- Lens for a blue signal light at the corner of a warehouse robot, to be seen from ahead and from the side. 3,000 a year.
- Datum: the upright axis of the nose's arc, at floor level. The nose's face there has a radius of 504 mm.
- The opening starts 180 mm to the side at its lower edge, 147 mm high, and its inner edge leans to 168 mm at a height of 180. It runs round the corner to 323.5 mm ahead of the axis and widens forward by 0.6 degrees a side.
- The opening's floor runs from the nose's face back to a radius of 486 mm, as far as 44 degrees from straight ahead. The lens can be bonded to it.
- An LED strip, 10 mm high and centred 154 mm above the floor, shines outward from a radius of 487.5 mm, between 22.5 and 44 degrees from straight ahead.
- The underside of a painted cover lies above, falling from about 170 mm at the inner end to about 159 at the corner. They must not touch.
- Single LEDs should not show.

The lens must spread a row of LEDs and close the corner under the cover. I mould it in diffusing polycarbonate, which stands knocks at a robot's corner.

- The face is 3 mm thick. Its inside lies at a radius of 504.5 mm, 17 mm ahead of the strip, so the light spreads before it reaches the lens.
- The face stands at 507.5 mm, 3.5 mm proud of the nose. Above 159 mm it leans back toward the cover.
- A flat end wall turns the corner, so the light shows from the side as well.
- A top wall of about 2.4 mm closes the lens under the cover and follows its slope with a 0.3 mm gap.
- The edges follow the opening's 0.6 degree taper, which also lets the part leave its mould. The top wall stops at a radius of 489 mm, 1.5 mm short of the strip's face.
- The lens is bonded in, without clips or screw bosses. Without a floor it has almost nothing to bond with: the inside of its face lies 0.5 mm ahead of the nose's face, so the lower edge touches nothing, and only small patches at the two ends meet the nose.
- So a floor runs along the lower edge, from the face back to a radius of 489 mm and as far as 44 degrees from straight ahead. It lies on the opening's floor over a depth of 15 mm and a length of about 190. It is 2 to 2.3 mm thick at the face and about 0.4 mm thinner at the back, for the mould. The lens's edges stand 0.2 mm clear of the opening, for the glue.

The model, in build123d:

```python
"""Left light. The origin is the robot's middle, on the floor, and the nose points to -y.
The axis of the nose's arc, the brief's datum, stands at x = 0, y = -24.5."""

import functools
import math
from build123d import *

LENGTH = 1095
HEIGHT = 195
BUMPER_T = 9
NOSE_R = 514  # both ends are arcs, struck a little off the centre
NOSE_Y = -(LENGTH / 2 - BUMPER_T - NOSE_R)
WALL, SEAM = 3.8, 0.3
ROOF_R, ROOF_Z, ROOF_FALL = 395, 187, 0.105
FACET = [(20, 398, 1.55), (-100, 392, 1.1), (-200, 374, 0.6), (-325, 331, 0.3), (-450, 267, 0.16), (-570, 180, 0.12)]  # y, x of the crease, fall
LIGHT = [(168, 180), (180, 147), (400, 147), (400, 180)]  # x, z
LIGHT_FACE, LIGHT_T, LIGHT_BACK_R = [(507.5, 140), (507.5, 159), (500, 180), (500, 200)], 3, 489  # radius, z
LIGHT_END_AT, LIGHT_END_NORMAL, LIGHT_END_Y, LIGHT_DRAFT = (366, -376, 150), (0.91, -0.41, 0), -348, 0.6
LIGHT_FLOOR = [(160, 148.4), (160, 130), (360, 130), (360, 151.1)]  # x, z; the opening trims its underside
LIGHT_FLOOR_END, LIGHT_GLUE = 44, 0.2  # degrees from straight ahead, and the gap to the opening


def slope(angle):
    return math.tan(math.radians(angle))


def turned(profile, at=(0, 0)):
    """A solid of revolution about an upright axis, from (radius, z) points."""
    with BuildPart() as part:
        with BuildSketch(Plane.XZ):
            Polygon(*profile, align=None)
        revolve(axis=Axis.Z)
    return Pos(*at) * part.part


def drum(face, at=(0, 0)):
    """All that lies inside a turned face."""
    return turned([(0, face[0][1]), *face, (0, face[-1][1])], at)


def figure(points, corner=0, grow=0):
    """A polygon with rounded corners, its sides moved out by grow."""
    with BuildSketch() as sketch:
        Polygon(*points, align=None)
        if grow:
            offset(amount=grow, kind=Kind.INTERSECTION)
        if corner:
            fillet(sketch.vertices(), max(corner + grow, 1))
    return sketch.sketch


def prism(sketch, plane, start, end, taper=0):
    with BuildPart() as part:
        with BuildSketch(plane.offset(start)):
            add(sketch)
        extrude(amount=end - start, taper=taper)
    return part.part


def beyond(at, normal, inset=0):
    """All that lies in front of a plane."""
    return Solid.make_box(2400, 2400, 1200, Plane(at, z_dir=normal).offset(-inset)).moved(Location(Plane(at, z_dir=normal).from_local_coords((-1200, -1200, 0)) - Vector(at)))


def other_side(shape):
    return shape.mirror(Plane.YZ)


def roof_z(radius):
    return ROOF_Z - (radius - ROOF_R) * ROOF_FALL


@functools.cache
def under_roof(inset):
    """All that lies under the shell's top, a cone with a twisted facet along each side."""
    with BuildPart() as facet:
        for y, x, fall in FACET:
            z = roof_z(math.hypot(x, min(y, 0))) - inset * math.hypot(1, fall)
            with BuildSketch(Plane.XZ.offset(-y)):
                Polygon((x - 60, z + 60 * fall), (470, z - (470 - x) * fall), (470, 330), (x - 60, 330), align=None)
        loft()
    with BuildPart() as part:
        add(drum([(760, -40), (760, roof_z(760) - inset), (ROOF_R - 45, roof_z(ROOF_R - 45) - inset)]))
        with Locations((0, 10, 0)):
            Box(920, 575, 600, align=(Align.CENTER, Align.MAX, Align.CENTER), mode=Mode.INTERSECT)
        add([facet.part, other_side(facet.part)], mode=Mode.SUBTRACT)
    return part.part


def light_notch(inset=0):
    """Widens forward, along the moulds' pull."""
    return prism(figure(LIGHT, 8, -170 * slope(LIGHT_DRAFT) - inset), Plane.XZ, 300, 560, -LIGHT_DRAFT)


def light_floor():
    """The lens is bonded in by it; its top falls toward the back, to leave the mould."""
    radius = LIGHT_FACE[0][0] - LIGHT_T / 2  # it ends within the face's wall
    with BuildPart() as part:
        add(prism(figure(LIGHT_FLOOR, 2, -170 * slope(LIGHT_DRAFT)), Plane.XZ, 300, 560, -LIGHT_DRAFT))
        add(drum([(radius, 100), (radius, HEIGHT)], (0, NOSE_Y)), mode=Mode.INTERSECT)
        add(beyond((0, NOSE_Y, 0), (1, slope(LIGHT_FLOOR_END), 0)), mode=Mode.SUBTRACT)
    return part.part


@functools.cache
def light_body(inset):
    with BuildPart() as part:
        add(drum([(r - inset, z - inset / 6) for r, z in LIGHT_FACE], (0, NOSE_Y)))
        add(beyond(LIGHT_END_AT, LIGHT_END_NORMAL, inset), mode=Mode.SUBTRACT)
        add(under_roof(WALL + SEAM + inset * 0.8), mode=Mode.INTERSECT)
    return part.part


@functools.cache
def make_left_light():
    with BuildPart() as part:
        add(light_body(0))
        add(light_body(LIGHT_T), mode=Mode.SUBTRACT)
        add(light_floor())
        add(light_notch(LIGHT_GLUE), mode=Mode.INTERSECT)
        split(bisect_by=Plane.XZ.offset(-LIGHT_END_Y), keep=Keep.TOP)
        add(drum([(LIGHT_BACK_R, 0), (LIGHT_BACK_R, HEIGHT)], (0, NOSE_Y)), mode=Mode.SUBTRACT)
    return part.part


result = make_left_light()
```
